The steering spindle of an oscillating knife turns in this housing, which rides on a vertical slide. 60 a year.

Datum: the knife's axis, and the lower face of the lower bearing. x is right, y rear.
- Spindle: two bearings 20 x 42 x 12 mm, 60 mm over their outer faces, inserted from below. A 32 mm lock nut turns above the upper one.
- A round cap, 66 mm across, closes the underside with three M4 screws on a 55 mm circle, the first at the rear.
- Slide: flat face at y = 86.6, M6 threads at x = -64 and 70, heights 14 and 53.
- A belt case sits on top, 67 mm up. M5 screws at (-36, -29), (42, -29), (-36, 68), (20, 72). It must return to within 0.02 mm, on 6 mm dowels at (22, -32) and (-38, 45).
- Loads: 100 N sideways at the blade's tip, 88 mm below the datum, and 180 N of vibration along the axis.

Both bearings must stand in line, so I bore one seat for the pair, 60 mm deep from below in a single cut. It is 41.99 mm across, a light press. It ends at a shoulder with a 36 mm bore, which stops the upper ring and clears the 32 mm lock nut. With 48 mm between bearing centres, 100 N at the tip puts about 200 N on the upper bearing and 300 N on the lower.

The axis lies 86.6 mm in front of the slide, and a solid block fills that distance stiffly. I mill it from 6061-T6, 100 mm wide and 67 mm high. At the back, ears 14 mm thick stand out 25 mm on each side, so that the M6 screws are reached from the front. 10 mm radii lead into them.

The top has four M5 threads, and two dowel holes reamed on the mill in the same coordinates. The underside has three M4 threads for the cap.

The model, in build123d:

```python
"""Knife block. x and y start at the knife's axis; the brief's datum height, the lower face of the lower bearing, is z = 58 here."""

import math
from collections import namedtuple
from build123d import *

Y = Vector(0, 1, 0)
Z = Vector(0, 0, 1)
PLATE = 12.7
PITCH = {3: 0.5, 4: 0.7, 5: 0.8, 6: 1, 8: 1.25, 16: 2}
CLEAR = {3: 3.4, 4: 4.5, 5: 5.5, 6: 6.6, 8: 9}
LEAD_IN = 0.5
FIT = 0.01
Guide = namedtuple("Guide", "rail_w rail_h screw hole seat block_w block_h block_l along across tap thread")
HG20 = Guide(20, 17.5, 5, 6, 9, 44, 30, 77.5, 36, 32, 5, 6)  # HGR20 rail with HGH20CA block
HG15 = Guide(15, 15, 4, 4.5, 9.7, 34, 28, 61.4, 26, 26, 4, 5)  # HGR15 rail with HGH15CA block
B6902 = (15, 28, 7)
B6004 = (20, 42, 12)
B6000 = (10, 26, 8)
B708 = (8, 22, 7)
PINION_SEAT_D, CRANK_SEAT_D, SPINDLE_SEAT_D, THRUST_SEAT_D = (size[1] - FIT for size in (B6902, B6000, B6004, B708))
BACK_Y = -HG20.block_h
FACE_Y = BACK_Y - PLATE
SLIDE_BACK = FACE_Y - HG15.block_h
SLIDE_FACE = SLIDE_BACK - PLATE
KNIFE_Y = -170
BLOCK_X, BLOCK_FRONT, BLOCK_Z, BLOCK_R, BLOCK_EAR, BLOCK_EAR_T = (-47, 53), -40, (58, 125), 12, 25, 14  # about the knife's axis
BLOCK_BACK = SLIDE_FACE - KNIFE_Y
BLOCK_SCREWS = [(x, z) for x in (BLOCK_X[0] - 17, BLOCK_X[1] + 17) for z in (72, 111)]
SPINDLE_SEAT = 60
SPINDLE_FLOOR_D = 36
CAP_PCD = 55
CASE_SCREWS = [(-36, -29), (42, -29), (-36, 68), (20, 72)]
CASE_DOWELS, CASE_DOWEL = [(22, -32), (-38, 45)], (6, 16)


def ring(pcd, count, start=0):
    return [(pcd / 2 * math.cos(a), pcd / 2 * math.sin(a)) for a in (math.radians(start + 360 * k / count) for k in range(count))]


def facing(points, way):
    return [Plane(Vector(p), z_dir=way).location for p in points]


def boss(points, way, d, length, mode=Mode.ADD):
    with Locations(*facing(points, way)):
        Cylinder(d / 2, length, align=(Align.CENTER, Align.CENTER, Align.MIN), mode=mode)


def holes(points, way, d, depth):
    """Holes into the face that looks along way."""
    boss(points, -way, d, depth, Mode.SUBTRACT)


def tapped(points, way, m, depth):
    """Blind threads, with the core hole and the drill's point below them."""
    core, full = (m - PITCH[m]) / 2, depth + 2 * PITCH[m]
    with Locations(*facing(points, way)):
        add(turned([(0, 0), (m / 2, 0), (m / 2, -depth), (core, -depth), (core, -full), (0, -full - 0.6 * core)]), mode=Mode.SUBTRACT)


def reamed(points, way, d, depth):
    """Blind holes for dowels, with the drill's point below them."""
    with Locations(*facing(points, way)):
        add(turned([(0, 0), (d / 2, 0), (d / 2, -depth), (0, -depth - 0.3 * d)]), mode=Mode.SUBTRACT)


def seat(point, way, d, depth):
    """A bore with a lead-in chamfer."""
    with Locations(*facing([point], way)):
        add(turned([(0, 0), (d / 2 + LEAD_IN, 0), (d / 2, -LEAD_IN), (d / 2, -depth), (0, -depth)]), mode=Mode.SUBTRACT)


def outline(points, radius=0, plane=Plane.XY):
    with BuildSketch(plane) as sketch:
        Polygon(*(points if sum(a[0] * b[1] - a[1] * b[0] for a, b in zip(points, points[1:] + points[:1])) > 0 else points[::-1]), align=None)
        if radius:
            fillet(sketch.vertices(), radius)
    return sketch.sketch


def turned(points):
    """A solid of revolution about z, from (radius, z) points."""
    return Solid.revolve(Face(Wire.make_polygon([(r, 0, z) for r, z in points])), 360, Axis.Z)


(left, right), (low, high), ear = BLOCK_X, BLOCK_Z, BLOCK_BACK - BLOCK_EAR_T
with BuildPart() as part:
    with BuildSketch(Plane.XY.offset(low)) as plan:
        add(outline([(left, BLOCK_FRONT), (right, BLOCK_FRONT), (right, ear), (right + BLOCK_EAR, ear), (right + BLOCK_EAR, BLOCK_BACK), (left - BLOCK_EAR, BLOCK_BACK), (left - BLOCK_EAR, ear), (left, ear)]))
        fillet(plan.vertices().group_by(Axis.Y)[0], BLOCK_R)
        fillet([v for v in plan.vertices() if abs(v.Y - ear) < 0.01 and left - 1 < v.X < right + 1], 10)
    extrude(amount=high - low)
    seat((0, 0, low), -Z, SPINDLE_SEAT_D, SPINDLE_SEAT)
    holes([(0, 0, low)], -Z, SPINDLE_FLOOR_D, high - low)
    tapped([(x, y, low) for x, y in ring(CAP_PCD, 3, 90)], -Z, 4, 10)
    tapped([(x, y, high) for x, y in CASE_SCREWS], Z, 5, 12)
    reamed([(x, y, high) for x, y in CASE_DOWELS], Z, CASE_DOWEL[0], CASE_DOWEL[1] / 2 + 1)
    holes([(x, BLOCK_BACK, z) for x, z in BLOCK_SCREWS], Y, CLEAR[6], BLOCK_EAR_T)

result = part.part
```
